In a bedside ankle exerciser this part joins two 16 mm frame tubes, a half-circle track and a calf trough; measure from the track's centre, x along the shin to the knee, y across, z up. The track's inner face has a 101 mm radius and M5 screws at 0 and ±107 degrees from the bottom; a carriage sweeps ±90.5 degrees along it, leaves only 12.6 mm of width about x = 0 between radii 81 and 101, and must meet 3 mm stop pins at radius 91.5, ±103.4 degrees; the tubes end at (1, ±64, 18), rising along (-0.22, ±0.60, 0.77), and the round trough, 99 mm wide, tilts on M6 dog-point screws at x = 13.9, z = -13.5. Loads are 100 N from the calf, 200 N along x at the ankle (x = -67) and 20 N m about x, for 300 pieces a year.

Tubes, track and trough meet at odd angles, so one sand casting in A356 replaces a bolted stack or a block milled mostly to chips.

The carriage's gap sets the rim: 10 mm wide leaves 1.3 mm each side before coating. It is 12 mm deep, for the M5 threads and the pressed stop pins. A 5 mm web fills the space inward to the trough.

Each tube enters a horn that runs out smoothly into the web, with 2 degrees of draft. Its socket is 16.5 mm across, which leaves 0.25 mm of structural adhesive all round, and a 4 mm cross pin backs the bond.

Casting tolerance is too coarse for the track's seat and the saddle, so both are milled. The saddle is 101.4 mm wide, so the trough can tilt without touching. Thickened lugs on the knee side give the pivot screws their M6 thread.

CAD program (build123d, mm):

```python
"""Yoke."""

from collections import namedtuple
from functools import cache
from math import acos, atan2, cos, degrees, radians, sin, tan
from build123d import *

Bore = namedtuple("Bore", "kind at along d depth sink", defaults=(0,))
PITCH = {3: 0.5, 4: 0.7, 5: 0.8, 6: 1, 8: 1.25}  # ISO 261 coarse
DRILL_POINT = 0.3  # length of a 118 degree point, over the diameter
DOWN = (0, 0, -1)
SIDES = (-1, 1)  # near, far


def spot(frame, *point):
    """A point of a frame, in the coordinates that the frame stands in."""
    return (frame * Pos(*point)).position


def heading(frame, *way):
    return spot(frame, *way) - frame.position


ANKLE = (86, 0, 168)
SHIN_RISE = 27  # the shin's line (x), above the bed
CALF_RISE = 17.5  # the trough's axis above the bed, at the tilt drawn here
TRACK_TRAVEL = 90
TRACK_OVERRUN = 0.5  # the carriage runs this far past its last setting, up to the stop pins
SHIN = Pos(ANKLE) * Rot(0, -SHIN_RISE, 0)
TRACK_X = 67  # from the ankle, along the shin
TRACK_R = 105
TRACK_T = 8
TRACK_IN, TRACK_OUT = TRACK_R - TRACK_T / 2, TRACK_R + TRACK_T / 2
TRACK_SCREW_ANGLE = 107
TRACK = SHIN * Pos(TRACK_X, 0, 0)


def on_track(radius, angle, side=1):
    """y and z of a point at this angle from the track's bottom."""
    return side * radius * sin(radians(angle)), -radius * cos(radians(angle))


TRACK_SCREW_ANGLES = (-TRACK_SCREW_ANGLE, 0, TRACK_SCREW_ANGLE)
TUBE_D = 16
RAIL_Y, RAIL_Z, RAIL_END = 197.5, 15, 322
TUBE_CORNER_X = -45
TUBE_HOOK = (35, 177, 327)  # where the riser's line meets that of the hooked end
TUBE_TIP = (1, 64, 18)  # the hooked end, from the track's centre
WEB_T, WEB_RIM_W, WEB_RIM_R, WEB_SLOPE_R, WEB_END_ANGLE = 5, 10, 89, 83, 111  # the track is screwed onto the rim
SADDLE_HALF, SADDLE_Z, CAST_DRAFT = 50.7, -12.8, 2  # the opening that the trough swings in, clear of both powder coats
HORN_ROWS = [(-30, -5, 5, -8, 2), (-27, -9, 9, -13.5, 4.5), (-21, -11.3, 11.3, -16, 6.5), (-13, -13, 13.5, -15.5, 10), (-3, -15, 18, -13.5, 13), (7, -18, 25, -11.5, 13.5),
             (17, -21, 33, -8, 11), (28, -22, 38, -4.5, 6), (40, -20, 36, -1.5, 1.5)]
SOCKET_D = TUBE_D + 0.5
SOCKET_DEEP = 34
SOCKET_PIN_D = 4
SOCKET_PIN_AT = 10
LUG_W, LUG_END, LUG_OUT, LUG_MOUTH, LUG_CORNER = 16, 22, 67, 68.5, 6  # for the trough's pivots, on the knee side
LUG_FLARE = [(0, 12), (4, 6), (9, 1.8), (15, 0.2), (LUG_END, -0.6)]  # x, and how far it spreads there
TRACK_STOP_R = 91.5
TRACK_STOP_D = 3
CALF = Pos(ANKLE) * Rot(0, -CALF_RISE, 0)
TROUGH_PIVOT_X = 82
TROUGH_PIVOT = spot(TRACK.inverse() * CALF, TROUGH_PIVOT_X, 0, 0)
TROUGH_SCREW_D = 6
TROUGH_SCREW_HEAD = 9
TROUGH_SCREW_SUNK = 1
CASE_Z = -122  # from the ankle
PLATE_T = 8
CARRIAGE_Z = CASE_Z + PLATE_T
CARRIAGE_HALF = 23
CARRIAGE_H = 26
CARRIAGE_ROUND = 10
SHOULDER = Vector(-CARRIAGE_Z - CARRIAGE_H + CARRIAGE_ROUND, CARRIAGE_HALF - CARRIAGE_ROUND)  # the middle of the carriage's round shoulder, from the track's centre
TRACK_STOP_ANGLE = TRACK_TRAVEL + TRACK_OVERRUN + degrees(atan2(SHOULDER.Y, SHOULDER.X) + acos((SHOULDER.length ** 2 + TRACK_STOP_R ** 2 - (CARRIAGE_ROUND + TRACK_STOP_D / 2) ** 2) / (2 * SHOULDER.length * TRACK_STOP_R)))


def sketch_of(points, radii=0):
    """A polygon; radii rounds all its corners, or is a list with one radius a corner."""
    with BuildSketch() as sketch:
        Polygon(*points, align=None)
        for point, radius in zip(points, radii if isinstance(radii, list) else [radii] * len(points)):
            if radius:
                fillet(sketch.vertices().sort_by_distance((*point, 0))[0], radius)
    return sketch.sketch


def revolved(outline):
    """A solid round z from points (r, z)."""
    with BuildPart() as part:
        revolve(Plane.XZ * sketch_of(outline), Axis.Z)
    return part.part


def core_of(bore):
    """Diameter and depth of the drilling under a tapped or reamed hole."""
    if bore.kind.startswith("tap"):
        return round(bore.d - PITCH[bore.d], 1), bore.depth + 3 * PITCH[bore.d]
    return round(bore.d) - 0.2, bore.depth + 1


def bore_shape(bore):
    r, edge = bore.d / 2, bore.sink / 2
    points = [(0, -1), *([(edge, -1), (edge, 0), (r, edge - r)] if edge else [(r, -1)]), (r, bore.depth)]
    if bore.kind in ("tap", "ream"):
        d, depth = core_of(bore)
        return revolved([*points, (d / 2, bore.depth), (d / 2, depth), (0, depth + DRILL_POINT * d)])
    return revolved([*points, (0, bore.depth + (DRILL_POINT * bore.d if bore.kind == "drill" else 0))])


def drill(bores):
    add([Plane(bore.at, z_dir=bore.along) * bore_shape(bore) for bore in bores], mode=Mode.SUBTRACT)


def slab(sketch, z0, z1, mode=Mode.ADD, on=Plane.XY, taper=0):
    """Extrudes a sketch from z0 to z1 along the normal of a plane."""
    extrude(on.offset(z0) * sketch, amount=abs(z1 - z0), dir=on.z_dir * (1 if z1 > z0 else -1), taper=taper, mode=mode)


def oblong(x0, x1, y0, y1, radii=0):
    return sketch_of([(x0, y0), (x1, y0), (x1, y1), (x0, y1)], radii)


def slot(a, b, width):
    with BuildSketch() as sketch:
        SlotCenterPoint(((a[0] + b[0]) / 2, (a[1] + b[1]) / 2), b, width)
    return sketch.sketch


def dome(left, right, high, draft):
    """A full, round arch over the line from left to right, leaning in by the draft at both feet."""
    middle, half, lean = (left + right) / 2, (right - left) / 2, tan(radians(draft))
    points = [(left, 0), (middle - 0.75 * half, 0.73 * high), (middle, high), (middle + 0.75 * half, 0.73 * high), (right, 0)]
    rise = 1.6 * abs(high)
    return Edge.make_spline([Vector(point) for point in points], [Vector(lean * rise, 1.6 * high) * 0.6, Vector(lean * rise, -1.6 * high) * 0.6], parameters=[0, 1, 2, 3, 4], scale=False)


def tube_corners(side):
    """The side tube's centre line, from the rail's end to the hooked end, about the rail's axis."""
    rail = Vector(0, side * RAIL_Y, RAIL_Z)
    hook = Vector(TUBE_HOOK[0], side * TUBE_HOOK[1], TUBE_HOOK[2])
    return [Vector(RAIL_END, 0, 0), Vector(TUBE_CORNER_X, 0, 0), hook - rail, spot(TRACK, TUBE_TIP[0], side * TUBE_TIP[1], TUBE_TIP[2]) - rail]


def hook_way(side):
    *_, hook, tip = tube_corners(side)
    return (tip - hook).normalized()


def tube_socket(side):
    """On the hooked end's tip, with z up the tube; in the track's frame."""
    up = -heading(TRACK.inverse(), *hook_way(side))
    return Plane((TUBE_TIP[0], side * TUBE_TIP[1], TUBE_TIP[2]), x_dir=Vector(1, 0, 0) - up * up.X, z_dir=up)


def pin_hole(socket, across):
    """For the spring pin, through a tube or horn of this width."""
    return Bore("thru", tuple(spot(socket, -across / 2, 0, SOCKET_PIN_AT)), tuple(heading(socket, 1, 0, 0)), SOCKET_PIN_D, across)


SOCKETS = [tube_socket(side).location for side in SIDES]
SOCKET_HOLES = [Bore("drill", tuple(spot(socket, 0, 0, SOCKET_DEEP)), tuple(heading(socket, *DOWN)), SOCKET_D, SOCKET_DEEP) for socket in SOCKETS]
SOCKET_PIN_HOLES = [pin_hole(socket, 2 * TUBE_D) for socket in SOCKETS]
RIM_HOLES = [Bore("tap", (0, *on_track(TRACK_IN, angle)), (0, *on_track(-1, angle)), 5, 9.5) for angle in TRACK_SCREW_ANGLES]
TRACK_STOP_HOLES = [Bore("ream thru", (WEB_RIM_W / 2, *on_track(TRACK_STOP_R, TRACK_STOP_ANGLE, side)), (-1, 0, 0), TRACK_STOP_D - 0.02, WEB_RIM_W) for side in SIDES]
LUG_HOLES = [Bore("tap thru", (TROUGH_PIVOT.X, side * LUG_MOUTH, TROUGH_PIVOT.Z), (0, -side, 0), TROUGH_SCREW_D, LUG_MOUTH - SADDLE_HALF + 0.5, TROUGH_SCREW_HEAD + 2 * TROUGH_SCREW_SUNK) for side in SIDES]
YOKE_HOLES = SOCKET_HOLES + SOCKET_PIN_HOLES + RIM_HOLES + TRACK_STOP_HOLES + LUG_HOLES


@cache
def yoke_horn():
    """The far one, without the lug for the trough's pivot."""
    up = tube_socket(1).z_dir
    along = Plane((0, *TUBE_TIP[1:]), x_dir=(0, up.Z, -up.Y), z_dir=(0, -up.Y, -up.Z))
    with BuildPart() as part:
        loft([along.offset(down) * Face(Wire([dome(inner, outer, high, CAST_DRAFT) for high in sides])) for down, inner, outer, *sides in HORN_ROWS])
    return part.part


def yoke_lug():
    with BuildPart() as part:
        plan = lambda spread: oblong(SADDLE_HALF - LUG_W - spread, LUG_OUT + spread, TROUGH_PIVOT.Z - LUG_W / 2 - spread, TROUGH_PIVOT.Z + LUG_W / 2 + spread, LUG_CORNER + spread)
        loft([Plane.YZ.offset(x) * plan(spread) for x, spread in LUG_FLARE])
        fillet(part.edges().group_by(Axis.X)[-1], 4)
    return part.part


def yoke_form(seat, draft):
    """Web, rim, horns and lugs, before the saddle is opened. seat: the rim's outer radius."""
    side = [(0, -seat), (WEB_RIM_W / 2, WEB_RIM_W / 2 * tan(radians(draft)) - seat), (WEB_RIM_W / 2, -WEB_RIM_R), (WEB_T / 2, -WEB_SLOPE_R), (WEB_T / 2, -SADDLE_HALF / 2)]
    section = sketch_of([*side, *[(-x, z) for x, z in side[:0:-1]]], [0, 0, 5, 8, 0, 0, 8, 5, 0])
    with BuildPart() as part:
        revolve(Rot(-WEB_END_ANGLE, 0, 0) * (Plane.XZ * section), Axis.X, 2 * WEB_END_ANGLE)
        for feature in (yoke_horn(), yoke_lug()):
            add([feature, feature.mirror(Plane.XZ)])
    return part.part


def saddle(half):
    return slot((0, SADDLE_Z), (0, TRACK_OUT), 2 * half)


drilled = True

with BuildPart() as part:
    add(yoke_form(TRACK_IN, 0))
    slab(saddle(SADDLE_HALF), -2 * LUG_END, 2 * LUG_END, Mode.SUBTRACT, Plane.YZ)
    if drilled:
        drill(YOKE_HOLES)

result = part.part
```
